This housing carries the tool axis (x) of a small indoor robot arm and bends about y in a fork; sizes are from where the axes cross. A gear output, Ø48 with twelve M3 on a 40 mm circle, a Ø3 dowel and a Ø16 bearing cap in its middle, meets it at y −18.5 and drives up to 19 N m. A Ø52 bearing ring, 7 wide, supports it from y 21; wires enter through it. A 28 mm square motor has its face at x 44 (Ø20 pilot, four M2.5 on 31 mm) and reaches back to x −41. The tool gear's Ø44 spigot enters the nose at x 62, held by eight M3 on 50 mm. A cap closes the rear at x −40 with M3 at y ±20.5, z ±28. Inside, two cable clips are held by M3 at x −6, z ±35. A Ø3 gauge pin, which sets the bend's zero, enters the bearing side 3 mm deep at x 30.5, z 0. The tool gear's set screws lie at x 54.2. The fork's cheeks stand at y ±31, with Ø76 bosses at −25.5 and 29, and its floor is 70 mm from the bend axis. It slides in rear first; 400 a year.

The housing needs accurate seats on four sides of a hollow body, so it is sand cast in A356 round cores, heat treated to T6 and machined. Walls are about 4 mm.

Flats at y −23.5 and 27 run out to the rear, so the housing slides between the bosses with 2 mm on each side. The gear output enters a Ø48 recess 5 mm deep and bears on a 3.5 mm wall, whose Ø16 bore takes the bearing cap. Only six of its twelve screws are used, because the motor lies over the others. At 19 N m each takes 19 / (6 × 0.02) = 158 N across its axis.

The bearing seat is 0.3 mm deeper than the ring's place, so the ring can float. A 4 mm bulkhead carries the motor, with an O-ring groove round its pilot to keep the tool gear's grease in. A threaded M3 hole in the nose lets a key reach the gear's set screws.

The model, in build123d:

```python
"""Wrist housing."""

import math
from collections import namedtuple
from functools import cache
from itertools import accumulate
from build123d import *

J2_HEIGHT = 380
UPPER_ARM_LENGTH = 292
J4_OFFSET = 20
FOREARM_LENGTH = 313
J2_POSE, J3_POSE, J5_POSE = -43, 158.5, 66  # from the stretched, upright arm; forward is positive
BASE = Location()
SHOULDER = Pos(0, 0, J2_HEIGHT)
UPPER_ARM = SHOULDER * Rot(0, J2_POSE - 90, 0)
ELBOW = UPPER_ARM * Pos(UPPER_ARM_LENGTH, 0, 0) * Rot(0, J3_POSE, 0)
FOREARM = ELBOW * Pos(0, 0, J4_OFFSET)
WRIST = FOREARM * Pos(FOREARM_LENGTH, 0, 0) * Rot(0, J5_POSE, 0)
FRONT = (1, 0, 0)
REAR = (-1, 0, 0)
FAR = (0, 1, 0)
NEAR = (0, -1, 0)
UP = (0, 0, 1)
ABOVE = (Align.CENTER, Align.CENTER, Align.MIN)
PITCH = {2: 0.4, 2.5: 0.45, 3: 0.5, 4: 0.7, 5: 0.8, 6: 1, 16: 1.5, 22: 1, 42: 1.5}
CLEARANCE = {2: 2.4, 2.5: 2.9, 3: 3.4, 4: 4.5, 5: 5.5, 10: 11}
DRILL_POINT = math.tan(math.radians(20))  # of a 140 degree drill
PRESS = 0.02
LEAD_IN = 0.5
STOCK = 2
CORD = 1
GLAND_DEPTH = 0.8
Cut = namedtuple("Cut", "kind out points d depth")


def facing(point, out):
    """A place at the point, with its z along out."""
    return Plane(point, x_dir=FAR if abs(out[0]) > 0.01 else FRONT, z_dir=out).location


def ring(centre, out, circle, count, start=0):
    """The points of a bolt circle."""
    return [tuple((facing(centre, out) * Rot(0, 0, start + 360 * k / count) * Pos(circle / 2, 0, 0)).position) for k in range(count)]


def on_side(points, y):
    return [(x, y, z) for x, z in points]


def shifted(points, way, distance):
    return [tuple(Vector(p) + Vector(way) * distance) for p in points]


def seen_from(link, place, points):
    """Points of a placed piece, in a link's frame."""
    return [tuple((link.inverse() * place * Pos(*p)).position) for p in points]


Reducer = namedtuple("Reducer", "flange_d flange_t circle count screw body_d depth neck out_z out_d out_circle out_count out_screw "
                                "in_z in_d in_circle in_count in_screw shaft_d bore grams")
SIZE_25 = Reducer(115, 9, 102, 12, 4, 90, 27.5, 7, 21, 76, 57, 12, 4, -33.5, 42, 35.5, 6, 3, 35, 29, (1430, 450, 200))
SIZE_20 = Reducer(95, 8, 84, 12, 3, 74, 25.5, 7, 19, 62, 46, 8, 4, -31.5, 34, 27.5, 6, 3, 26, 21, (938, 276, 120))
SIZE_17 = Reducer(84, 7, 74, 12, 3, 64, 28.5, 7, 20, 54, 40, 12, 3, -35.5, 32, 25.5, 6, 3, 24, 19, (680, 210, 110))
SIZE_14 = Reducer(70, 4, 63, 6, 3, 54, 0, 6.5, 17.5, 48, 40, 12, 3, -0.7, 48, 0, 0, 0, 33, 8, (110, 80, 25))  # open: in_d is the recess for a cap, shaft_d its wave generator
TAIL_CAP_SPIGOT = 16
DOWEL_D = 3
ZERO_D = 3
ZERO_DEPTH = 3
Motor = namedtuple("Motor", "watts frame corner_d length flange_t pilot_d pilot_h circle screw shaft_d shaft_length notch torque amps grams")
MOTOR_400 = Motor(400, 60, 80, 120, 6, 50, 3, 70, 4, 14, 30, 14, 1.27, 2.8, 1600)
MOTOR_200 = Motor(200, 60, 80, 101, 6, 50, 3, 70, 4, 14, 30, 14, 0.64, 1.5, 1200)
MOTOR_100 = Motor(100, 40, 54, 95, 5, 30, 2.5, 46, 3, 8, 24, 11, 0.32, 1.0, 640)
MOTOR_50 = Motor(50, 40, 54, 80, 5, 30, 2.5, 46, 3, 8, 19, 11, 0.16, 0.6, 500)
MOTOR_30 = Motor(30, 28, 37, 85, 6, 20, 2.5, 31, 2.5, 5, 16, 6, 0.095, 0.4, 300)
Belt = namedtuple("Belt", "pitch width back land groove_depth groove_r tip_r face flange_t hub_length")
HTD_5M = Belt(5, 9, 1.15, 0.57, 2.2, 1.65, 0.6, 11, 1, 8)
HTD_3M = Belt(3, 6, 0.8, 0.38, 1.3, 1.05, 0.3, 7, 0.8, 6)
Stage = namedtuple("Stage", "reducer ratio motor belt teeth driven driver width recess web stand_off hub_outward")
STAGES = {
    "J1": Stage(SIZE_25, 50, MOTOR_400, HTD_5M, 74, 48, 30, 11, 4.5, 3.5, 12, True),
    "J2": Stage(SIZE_25, 100, MOTOR_400, HTD_5M, 88, 36, 30, 11, 4.5, 3.5, 23.5, False),
    "J3": Stage(SIZE_20, 100, MOTOR_200, HTD_5M, 94, 28, 25, 11, 4.5, 3.5, 23.5, False),
    "J4": Stage(SIZE_17, 50, MOTOR_100, HTD_3M, 75, 48, 30, 8, 4.5, 3.5, 17, False),
    "J5": Stage(SIZE_14, 100, MOTOR_50, HTD_3M, 117, 26, 25, 6.6, 0, 0, 8.5, True),
}
WRIST_BEARING = (40, 52, 7)
BASE_HEIGHT = 175
SHOULDER_GAP, CHEEK_WALL = 34, 7  # half the room between the cheeks of the arm's shoulder, not of this housing's fork
ARM_BOSS_Y = 38
J4_SEAT = 82
FOREARM_RIM_Y = 36
FOREARM_BOSS_R = 38
WRIST_ROWS = [(-42, 25, -45, 45, 4.5), (-21, 29, -51, 51, 4.5), (0, 30, -50, 50, 4.5), (21, 29, -44, 44, 4), (42, 28, -36, 36, 2.9), (64, 30, -35, 35, 2.3)]
WRIST_REAR, WRIST_NOSE, WRIST_NOSE_R, WRIST_FLATS, WRIST_WALL = -40, 62, 32, (-23.5, 27), 4  # the nose's rim is bevelled down to this radius
WRIST_EAR_AT, WRIST_EAR_D, WRIST_EAR_WIDTH = (39, -43.5), 12, 8
WRIST_CAP_SCREWS = [(y, z) for y in (-20.5, 20.5) for z in (-28, 28)]
J6_MOTOR_FACE = 44
J6_BULKHEAD = 48
SPLINE_SEAT = 61
GENERATOR_SCREW = 6.8
J6_SPIGOT_D = 44
J6_CIRCLE = 50
BEARING_FLOAT = 0.3
Hub = namedtuple("Hub", "bearing shoulder_d pilot_d pilot_length flange_d flange_t circle count screw bore")
WRIST_HUB = Hub(WRIST_BEARING, 44, 53, 5.5, 68, 2.5, 61, 4, 3, 34)
WRIST_HUB_Y = 33.5
CLIP_REACH = 8
POWER, SIGNALS = 1, -1  # the two sides on which their bundles lie
J2_SEAT = SHOULDER_GAP + CHEEK_WALL
J3_SEAT = ARM_BOSS_Y + CHEEK_WALL
REDUCER_AT = {
    "J1": Pos(0, 0, BASE_HEIGHT),
    "J2": SHOULDER * facing((0, -J2_SEAT - SIZE_25.flange_t, 0), FAR),
    "J3": UPPER_ARM * facing((UPPER_ARM_LENGTH, -J3_SEAT - SIZE_20.flange_t, 0), FAR),
    "J4": FOREARM * facing((J4_SEAT, 0, 0), FRONT),
    "J5": FOREARM * facing((FOREARM_LENGTH, -FOREARM_RIM_Y, 0), FAR),
}
OUTPUT_TURN = {"J1": 0, "J2": J2_POSE - 90, "J3": J3_POSE, "J4": 0, "J5": J5_POSE}
OUTPUT_AT = {j: REDUCER_AT[j] * Rot(0, 0, OUTPUT_TURN[j]) for j in STAGES}
J5_FACE = -FOREARM_RIM_Y + SIZE_14.out_z
J5_FLOOR = J5_FACE + 3.5
WRIST_CLIP_X = -6
CLIP_AT = {"forearm": {side: facing((256, FOREARM_RIM_Y, -8 * side), FAR) * Rot(0, 0, 90 * side) for side in (POWER, SIGNALS)},
           "wrist": {side: facing((WRIST_CLIP_X, 0, -27 * side), REAR) * Rot(0, 0, 90 * side) for side in (POWER, SIGNALS)}}
CLIP_HOLE = {link: [seen_from(BASE, place, [(CLIP_REACH, 0, 0)])[0] for place in places.values()] for link, places in CLIP_AT.items()}


def spot_face(out, floors, d, height):
    return Cut("seat", out, shifted(floors, out, height), d, height)


def dowel_point(unit):
    return ring((0, 0, unit.out_z), UP, unit.out_circle, 1, 180 / unit.out_count)


def output_cuts(joint, link, out, pilot, wall, used=None):
    """A link's face on a reducer's output: pilot, screw holes and dowel hole."""
    unit = STAGES[joint].reducer
    centre = seen_from(link, OUTPUT_AT[joint], [(0, 0, unit.out_z)])
    holes = seen_from(link, OUTPUT_AT[joint], ring((0, 0, unit.out_z), UP, unit.out_circle, unit.out_count))
    return {
        "output pilot": Cut("fit", out, shifted(centre, out, pilot), unit.out_d, pilot),
        "output holes": Cut("drill", out, [holes[k] for k in used or range(unit.out_count)], CLEARANCE[unit.out_screw], wall + STOCK + 1),
        "output dowel": Cut("ream", out, seen_from(link, OUTPUT_AT[joint], dowel_point(unit)), DOWEL_D - PRESS, wall + STOCK + 1),  # a stock undersize dowel reamer
    }


def zero_hole(centre, hub, depth, turn=0):
    """On a hub's bolt circle, between two of its screws."""
    return Cut("ream", FAR, ring(centre, FAR, hub.circle, 1, turn), ZERO_D, depth)


J5_USED_HOLES = (2, 3, 4, 8, 9, 10)  # the J6 motor lies over the others
J5_BEARING_Y = WRIST_HUB_Y - WRIST_HUB.pilot_length - WRIST_BEARING[2]
WRIST_CUTS = {
    **output_cuts("J5", WRIST, NEAR, J5_FACE - WRIST_FLATS[0], J5_FLOOR - J5_FACE, J5_USED_HOLES),
    "tail cap bore": Cut("fit", NEAR, [(0, J5_FACE, 0)], TAIL_CAP_SPIGOT, J5_FLOOR - J5_FACE + STOCK),
    "zero hole": zero_hole((0, WRIST_FLATS[1], 0), WRIST_HUB, ZERO_DEPTH),
    "bearing seat": Cut("fit", FAR, [(0, WRIST_FLATS[1], 0)], WRIST_BEARING[1], WRIST_FLATS[1] - J5_BEARING_Y + BEARING_FLOAT),
    "bearing shoulder": Cut("seat", FAR, [(0, J5_BEARING_Y, 0)], WRIST_BEARING[1] - 3, 4),
    "screw face": spot_face(FAR, [(0, J5_FLOOR, 0)], 47, 2),
    "nose bore": Cut("fit", FRONT, [(WRIST_NOSE, 0, 0)], J6_SPIGOT_D, WRIST_NOSE - J6_BULKHEAD),
    "motor pilot": Cut("fit", FRONT, [(J6_BULKHEAD, 0, 0)], MOTOR_30.pilot_d, 7),
    "motor holes": Cut("drill", FRONT, ring((J6_BULKHEAD, 0, 0), FRONT, MOTOR_30.circle, 4, 45), CLEARANCE[2.5], 7),
    "motor gland": Cut("seat", REAR, [(J6_MOTOR_FACE, 0, 0)], MOTOR_30.pilot_d + 3 * CORD, GLAND_DEPTH),
    "nose threads": Cut("tap", FRONT, ring((WRIST_NOSE, 0, 0), FRONT, J6_CIRCLE, 8, 22.5), 3, 8),
    "cap threads": Cut("tap", REAR, [(WRIST_REAR, y, z) for y, z in WRIST_CAP_SCREWS], 3, 6.5),
    "clip face": spot_face(REAR, CLIP_HOLE["wrist"], 12, STOCK + 1),
    "clip thread": Cut("tap", REAR, CLIP_HOLE["wrist"], 3, 7.5),
    "ear hole": Cut("drill", NEAR, on_side([WRIST_EAR_AT], -WRIST_EAR_WIDTH / 2), CLEARANCE[3], WRIST_EAR_WIDTH + 0.5),
    "key hole": Cut("tap", NEAR, [(SPLINE_SEAT - GENERATOR_SCREW, -31, 0)], 3, 11),
}


def turned(profile):
    """The sketch of a turned section, (radius, z) round its outline."""
    with BuildSketch(Plane.XZ) as section:
        with BuildLine():
            Polyline(*[p for p, before in zip(profile, profile[-1:] + profile) if math.dist(p, before) > 1e-6], close=True)
        make_face()
    return section.sketch


def tap_drill_depth(d, depth):
    return depth + 3 * PITCH[d]


@cache
def cut_shape(kind, d, depth):
    """What one machined feature takes away, its mouth at the origin."""
    r = d / 2
    if kind in ("tap", "ream"):
        core, deep = (r - PITCH[d] / 2, tap_drill_depth(d, depth)) if kind == "tap" else (r - 0.1, depth + 1)
        profile = [(r, 0.01), (r, -depth), (core, -depth), (core, -deep), (0, -deep - DRILL_POINT * core)]
    elif kind == "fit":
        profile = [(r + LEAD_IN + 0.01, 0.01), (r, -LEAD_IN), (r, -depth), (0, -depth)]
    else:
        profile = [(r, 0.01), (r, -depth), (0, -depth - DRILL_POINT * r * (kind == "drill"))]
    with BuildPart() as tool:
        revolve(turned([(0, 0.01), *profile]), Axis.Z)
    return tool.part


def machine(cuts):
    """Bores, seats, holes and threads in the part that is being built."""
    add([facing(p, cut.out) * cut_shape(cut.kind, cut.d, cut.depth) for cut in cuts.values() for p in cut.points], mode=Mode.SUBTRACT)


def bosses(points, out, radius, length, mode=Mode.ADD, draft=0):
    """Round bosses that stand on the points."""
    with Locations(*[facing(p, out) for p in points]):
        if draft:
            Cone(radius, radius - length * math.tan(math.radians(draft)), length, align=ABOVE, mode=mode)
        else:
            Cylinder(radius, length, align=ABOVE, mode=mode)


def slab(x=(-500, 500), y=(-500, 500), z=(-500, 500), mode=Mode.ADD):
    """A block between the given limits."""
    with Locations((x[0], y[0], z[0])):
        Box(x[1] - x[0], y[1] - y[0], z[1] - z[0], align=Align.MIN, mode=mode)


def sections(rings):
    """Faces for a loft: a closed spline through each ring of points, in arcs of six points that answer to each other."""
    steps = [0, *accumulate(math.dist(a, b) for a, b in zip(rings[0], rings[0][1:] + rings[0][:1]))]
    joins = [*steps[:-2:6], steps[-1]]

    def arc(curve, a, b):
        knots = [u for u in steps if a <= u <= b]
        return Edge.make_spline([curve.Value(u).Coord() for u in knots], [Vector(curve.DN(u, 1)) * (b - a) for u in (a, b)], parameters=[(u - a) / (b - a) for u in knots], scale=False)

    curves = [Edge.make_spline([Vector(p) for p in points], periodic=True, parameters=steps).geom_adaptor() for points in rings]
    return [Face(Wire([arc(curve, a, b) for a, b in zip(joins, joins[1:])])) for curve in curves]


def oval(half_width, bottom, top, fullness):
    """A section between an ellipse and a rectangle, as points (y, z)."""
    turns = [math.radians(15 * k - 75) for k in range(24)]
    reach = [(abs(math.cos(t)) ** fullness + abs(math.sin(t)) ** fullness) ** (-1 / fullness) for t in turns]
    return [(half_width * r * math.cos(t), (top + bottom) / 2 + (top - bottom) / 2 * r * math.sin(t) * (1 - 0.03 * (fullness - 2) * (r * math.cos(t)) ** 2)) for t, r in zip(turns, reach)]


def along(rows, wall=0):
    return sections([[(x, y, z) for y, z in oval(half - wall, bottom + wall, top - wall, fullness)] for x, half, bottom, top, fullness in rows])


def wrist_flat(way, y, radius):
    """A flat that lets the wrist slide in between the forearm's bosses, cap end first."""
    with BuildSketch(Plane(facing((-40, y, 0), way))) as flat:
        SlotCenterToCenter(80, 2 * radius)
    return flat.sketch


def j6_motor_face():
    with BuildSketch(Plane(facing((J6_MOTOR_FACE, 0, 0), REAR))) as face:
        RectangleRounded(MOTOR_30.frame + 1, MOTOR_30.frame + 16, 8.5)
    return face.sketch


@cache
def wrist_skin():
    with BuildPart() as skin:
        loft(along(WRIST_ROWS))
        bosses([(WRIST_NOSE + 2 * STOCK, 0, 0)], REAR, WRIST_NOSE_R - 2 * STOCK, 120, Mode.INTERSECT, -45)
        for way, y in zip((NEAR, FAR), WRIST_FLATS):
            extrude(wrist_flat(way, y, FOREARM_BOSS_R + 1.5), 8, taper=-15, mode=Mode.SUBTRACT)
        with BuildSketch(Plane.XZ):
            with Locations((WRIST_EAR_AT[0], WRIST_EAR_AT[1] + WRIST_EAR_D / 2)):
                SlotCenterToCenter(WRIST_EAR_D, WRIST_EAR_D, rotation=90)
        extrude(amount=WRIST_EAR_WIDTH / 2, both=True, taper=3)
    return skin.part


@cache
def wrist_room():
    with BuildPart() as room:
        loft(along([(WRIST_REAR - STOCK - 0.5, *WRIST_ROWS[0][1:]), *WRIST_ROWS[1:]], WRIST_WALL))
        extrude(room.faces().sort_by(Axis.X)[0], 20, dir=REAR)
        slab(x=(-100, J6_MOTOR_FACE - 1.5), y=(WRIST_FLATS[0] + WRIST_WALL + 0.8, WRIST_FLATS[1] - WRIST_WALL), mode=Mode.INTERSECT)
        bosses([(0, J5_FLOOR - 0.5, 0)], NEAR, 28, 10, Mode.SUBTRACT, -20)
        bosses([(0, J5_FLOOR + 1.6, 0)], NEAR, 23, 4, Mode.SUBTRACT)
        bosses([(0, J5_BEARING_Y - 3, 0)], FAR, 31.5, 10, Mode.SUBTRACT, -20)
        bosses([(WRIST_REAR - STOCK, y, z) for y, z in WRIST_CAP_SCREWS], FRONT, 4, 13, Mode.SUBTRACT)
        for z in ((-60, -31.5), (31.5, 60)):  # lugs for the cable clips
            slab(x=(WRIST_CLIP_X - STOCK, WRIST_CLIP_X + 6), y=(-4.5, 4.5), z=z, mode=Mode.SUBTRACT)
    return room.part


with BuildPart() as wrist:
    add(wrist_skin())
    add(wrist_room(), mode=Mode.SUBTRACT)
    slab(x=(WRIST_REAR, WRIST_NOSE), mode=Mode.INTERSECT)
    extrude(j6_motor_face(), 2, mode=Mode.SUBTRACT)
    machine(WRIST_CUTS)

result = wrist.part
```
